Users of a tube heater turn this wheel by hand, four turns, to screw a pad down on the tube caps. At the highest pad load, 190 N, thread and flange friction ask for 190 x (4.5 x tan 13° + 9.5 x 0.15) = 470 N mm.

The wheel sits in a round dish in the lid, 62.4 mm across at its floor. Heights are from that floor. It drives a brass nut on the dish's axis: 16 mm in diameter, knurled from height 3.5 to its end at 9.5. The lid's hub ends at 3.35; from there a cone slopes down to 54 mm across at the floor. Wheel and hub need a little axial play, since the nut's flange runs under the hub.

Inside the nut a 12 mm washer, riveted on the spindle, rises to 10.3 with its rivet head. The instrument's height limit leaves 26 mm above the floor. Gloved hands and ethanol are normal. We build 1,500 instruments a year, each with one wheel.

Grip decides the outside. Ten drop-shaped ribs stand about 4 mm above the wheel's face, centred 25.8 mm from the axis, so 470 N mm takes 470 / 25.8 = 18 N of finger force. The rim is 61 mm across, which leaves 0.7 mm to the dish all round, and it runs 0.5 mm above the floor.

I mould it in PC-ABS V0, hollow from below with 2 mm walls. Ribs and dome are cored too, so they do not sink, and the hollow clears the lid's cone. It needs no side action.

The boss is pressed on the nut's knurl. Its bore tapers from 16 to 15.9 mm, with 2.2 mm of wall round it. A step in the bore lands on the nut's end, so the press always stops at the same height and leaves 0.15 mm of play over the hub.

Above the step a 13.0 mm recess gives the rising washer 0.4 mm of headroom. It ends 1.8 mm under the dome's top.

The model, in CadQuery:

```python
"""Handwheel. The dish's floor lies at z = 24 (DISH_Z), so a height above the floor is z - 24."""

import math
import cadquery as cq

DISH_Z = 24
WHEEL_R = 30.5
WHEEL_TOP = 36.5
RIBS = 10
PAD = (80, 135, 6)
PAD_Z = 9
PLATE_T = 3
PLATE_Z = PAD_Z + PAD[2]
NUT_Z = PLATE_Z + PLATE_T + 1.5
NUT_D = 16
NUT_L = 14
KNURL = 6
HUB_TOP = NUT_Z + NUT_L - KNURL
STOP_BORE = 13


def post(d, height, draft=0.6):
    """A drafted round, d across where it starts; it rises from the origin."""
    top = d / 2 + height * math.tan(math.radians(draft))
    return cq.Workplane(obj=cq.Solid.makeCone(d / 2, top, height))


def turned(*profile):
    """A solid of revolution about z from points (r, z) or (r, z, corner radius)."""
    points = [p[:2] for p in profile]
    section = cq.Sketch().polygon(points + points[:1])
    for r, z, corner in (p for p in profile if len(p) > 2):
        section = section.reset().vertices(cq.selectors.NearestToPointSelector((r, z, 0))).fillet(corner)
    return cq.Workplane("XZ").placeSketch(section.reset()).revolve(360, (0, 0, 0), (0, 1, 0))


def wheel_rib(wall):
    """A drop that lies along x, blunt end outward."""
    rib = (
        cq.Workplane("XZ")
        .moveTo(wall - 11, 0)
        .ellipseArc(11 - wall, 3.3 - wall, 180, 270)
        .ellipseArc(4 - wall, 3.3 - wall, 270, 360)
        .close()
        .revolve(360, (0, 0, 0), (1, 0, 0))
    )
    stretch = (6.8 - wall) / (3.3 - wall)
    return rib.val().transformGeometry(cq.Matrix([[1, 0, 0, 0], [0, 1, 0, 0], [0, 0, stretch, 0]]))


def wheel_form(wall):
    """The handwheel's outside, or what lies wall inside it."""
    rim, rib = DISH_Z + 0.5, wheel_rib(wall)
    form = turned(
        (0, rim),
        (WHEEL_R - wall, rim),
        (WHEEL_R - 0.2 - wall, 29 - wall, 3 - wall),
        (14.8 - wall, 31 - wall),
        (14.3 - wall, 35.5 - wall, 3 - wall),
        (5, WHEEL_TOP - wall, 40),
        (0, WHEEL_TOP - wall),
    )
    ribs = (
        cq.Workplane("XY", origin=(0, 0, 27))
        .polarArray(25.8, 180 / RIBS, 360, RIBS)
        .eachpoint(lambda loc: rib.moved(loc), useLocalCoordinates=True)
    )
    below = cq.Workplane("XY", origin=(0, 0, rim - 10)).box(80, 80, 10, centered=(True, True, False))
    return form.union(ribs).cut(below)


room = wheel_form(2).cut(post(NUT_D + 4.4, 10, 1).translate((0, 0, HUB_TOP)))

bead = cq.Workplane(obj=cq.Solid.makeTorus(15.4, 1.4)).translate((0, 0, 30.3))  # bead round the dome
wheel = (
    wheel_form(0)
    .union(bead)
    .cut(room)
    .cut(post(NUT_D, KNURL, -0.51).translate((0, 0, HUB_TOP)))
    .cut(post(STOP_BORE + 0.2, KNURL + 1.2, -1).translate((0, 0, HUB_TOP)))  # room for the stop washer
)

result = wheel
```
